This bracket closes the rear of a servo motor's housing, holds the shaft's rear bearing and centres the encoder; positions are from its joint with the housing, rearward positive. The housing is 79.6 mm across flats, with a 75 H7 bore and M4 threads at (35, 22) mm from the axis and its quarter turns. The bearing (32 mm outside, 9 wide) lies from -9 to 0, slides, and is pushed forward by an 89 N wave spring that needs 2 mm behind it, while the shaft puts 142 N on it sideways. The encoder sits on the rear face at 4.6 mm, with a 20 mm centring bore and three M3 screws at radius 23.5 mm (30°, 150°, 270°), and its cover takes four M3 screws at (22, 35) mm and its quarter turns. The joint must keep out water jets at 90 °C, and 30,000 are needed a year.

One piece has to line up the housing, bearing and encoder, so the spigot, bearing seat and 20 mm bore are turned in one chucking on an A380 die casting.

The spigot is 74.95 mm across and 3.5 mm long. Its groove leaves 0.8 mm for a 1 mm O-ring, a squeeze of a fifth. The bearing seat is 11.5 mm deep: 9 for the bearing, 2 for the spring and 0.5 of lead-in. A 2.6 mm web behind it takes the spring's push.

A solid disc would be thick and porous round the hub. A drafted ring pocket leaves a 3.6 mm floor and a hub wall of about 3.5 to 4 mm, and six low ribs join hub and rim. Three of them carry bosses, which give the encoder's screws 6.1 mm of metal instead of 3.6.

CAD program (CadQuery, mm):

```python
"""Rear bracket."""

from math import atan2, cos, degrees, hypot, radians, sin, tan
import cadquery as cq

flange_t = 8
flange_step = 2
lead_in = 0.5
body_half, lobe_half, lobe_r, cove_r = 39.8, 26.5, 4, 7
tie_spot = (35, 22)
cover_spot = tie_spot[::-1]
m4_clear = 4.5
housing_at, housing_l = flange_t + flange_step, 88
bracket_at, bracket_t = housing_at + housing_l, 4.6
outer_draft, inner_draft, cast_fillet, rib_fillet = 1.5, 3, 1.5, 0.8
spigot_h, spigot_wall, spigot_play, rib_t = 3.5, 3, 0.05, 2.5
cord_seated = 0.8
cord_groove_w = 1.3
cord_groove_at = 1.2
bracket_floor, bracket_hub_d, bracket_ribs, bracket_rib_h, bracket_bore = 1, 39, 6, 2, 20
rear_bearing, rear_bearing_at = (15, 32, 9), 89  # 6002
washer_room = 2
stator_d = 75
column_r, column_d, column_angle = 23.5, 6.6, 30


def lean(height, angle):
    return height * tan(radians(angle))


def polar(r, angle):
    return r * cos(radians(angle)), r * sin(radians(angle))


def four(spot):
    x, y = spot
    return [(x, y), (-y, x), (-x, -y), (y, -x)]


column_spots = [polar(column_r, column_angle + 120 * k) for k in range(3)]


def body_outline(inset=0):
    reach = lobe_half + 1
    return (
        cq.Sketch()
        .rect(2 * (body_half - inset), 2 * (lobe_half - inset))
        .rect(2 * (lobe_half - inset), 2 * (body_half - inset))
        .clean()
        .vertices(">X or <X or >Y or <Y")
        .fillet(lobe_r - inset)
        .reset()
        .vertices(cq.selectors.BoxSelector((-reach, -reach, -1), (reach, reach, 1)))
        .fillet(cove_r + inset)
        .reset()
    )


def section(*points):
    """Half section of a round piece, from (radius, z) points."""
    return cq.Workplane("XZ").polyline(points).close()


def trough(r_in, r_out, rim_out, floor, top):
    """Half section of the drafted ring pocket between a casting's hub and its spigot."""
    half = (
        cq.Sketch()
        .polygon([(r_in, top), (r_in + lean(abs(top - floor), inner_draft), floor),
                  (r_out - lean(abs(rim_out - floor), inner_draft), floor), (r_out, rim_out), (r_out, top), (r_in, top)])
        .vertices(">Y")
        .fillet(cast_fillet)
        .reset()
    )
    return cq.Workplane("XZ").placeSketch(half)


def cord_groove(register, face, way):
    """Half section of the O-ring's groove in a spigot that stands on face."""
    floor, near, far = register / 2 - cord_seated, face + way * cord_groove_at, face + way * (cord_groove_at + cord_groove_w)
    return section((floor, near), (register / 2, near), (register / 2, far), (floor, far))


bracket_hub_end = rear_bearing_at - bracket_at - lead_in
bracket_seat_end = rear_bearing_at - bracket_at + rear_bearing[2] + washer_room


def bracket_casting(stock=0):
    """Before its bores and holes are cut; stock lies on the faces that are turned."""
    spigot_r, rim_r = (stator_d - spigot_play) / 2 + stock, stator_d / 2 - spigot_wall
    hub_r = bracket_hub_d / 2
    rib_at = (hub_r + rim_r) / 2

    def rib_foot(edge):
        """Whether a rib meets the floor or a wall of the trough at this edge."""
        x, y, z = edge.Center().toTuple()
        r, pitch = hypot(x, y), 360 / bracket_ribs
        off = (degrees(atan2(y, x)) - column_angle + pitch / 2) % pitch - pitch / 2
        free_edge = z < 0 and abs(r - rib_at) < 1
        return hub_r < r < rim_r and abs(off) < 5 and not free_edge

    casting = (
        cq.Workplane("XY")
        .placeSketch(*[body_outline(lean(z, outer_draft)).moved(cq.Location((0, 0, z))) for z in (-stock, bracket_t + stock)])
        .loft(ruled=True)
    )
    casting = casting.union(
        section((0, 0), (spigot_r + stock / 3, 0), (spigot_r, lead_in - spigot_h), (spigot_r - lead_in, -spigot_h), (rim_r - 2, -spigot_h),
                (rim_r - 2, bracket_hub_end), (0, bracket_hub_end)).revolve()
    )
    casting = casting.cut(trough(hub_r, rim_r, -spigot_h, bracket_floor, bracket_hub_end).revolve())
    # Ribs, with bosses for the encoder's screws
    rib_l, rib_w, rib_depth = rim_r - hub_r + 3, rib_t + 0.4, bracket_rib_h + 0.5
    narrowing = 2 * lean(rib_depth, inner_draft)
    rib = (
        cq.Workplane("XY", origin=(0, 0, bracket_floor + 0.5))
        .rect(rib_l, rib_w)
        .workplane(offset=-rib_depth)
        .rect(rib_l - narrowing, rib_w - narrowing)
        .loft()
        .val()
    )
    ribs = (
        cq.Workplane("XY")
        .polarArray(rib_at, column_angle, 360, bracket_ribs)
        .eachpoint(lambda loc: rib.moved(loc))
    )
    casting = casting.union(ribs).edges().filter(rib_foot).fillet(rib_fillet)
    bosses = (
        cq.Workplane("XY", origin=(0, 0, bracket_floor + 0.5))
        .pushPoints(column_spots)
        .circle(column_d / 2 + 0.7)
        .extrude(-bracket_rib_h - 1, taper=inner_draft)
    )
    return casting.union(bosses)


seat_r = rear_bearing[1] / 2
# Bearing seat, and the bore that centres the encoder
bracket = bracket_casting().cut(
    section((0, bracket_hub_end), (seat_r + lead_in, bracket_hub_end), (seat_r, bracket_hub_end + lead_in), (seat_r, bracket_seat_end),
            (bracket_bore / 2, bracket_seat_end), (bracket_bore / 2, bracket_t - lead_in), (bracket_bore / 2 + lead_in, bracket_t),
            (0, bracket_t)).revolve()
)
bracket = bracket.cut(cord_groove(stator_d, 0, -1).revolve())
bracket = (
    bracket.faces(">Z")
    .workplane(origin=(0, 0, 0))
    .pushPoints(four(tie_spot))
    .hole(m4_clear)
    .pushPoints(four(cover_spot) + column_spots)
    .hole(3)
)

result = bracket
```
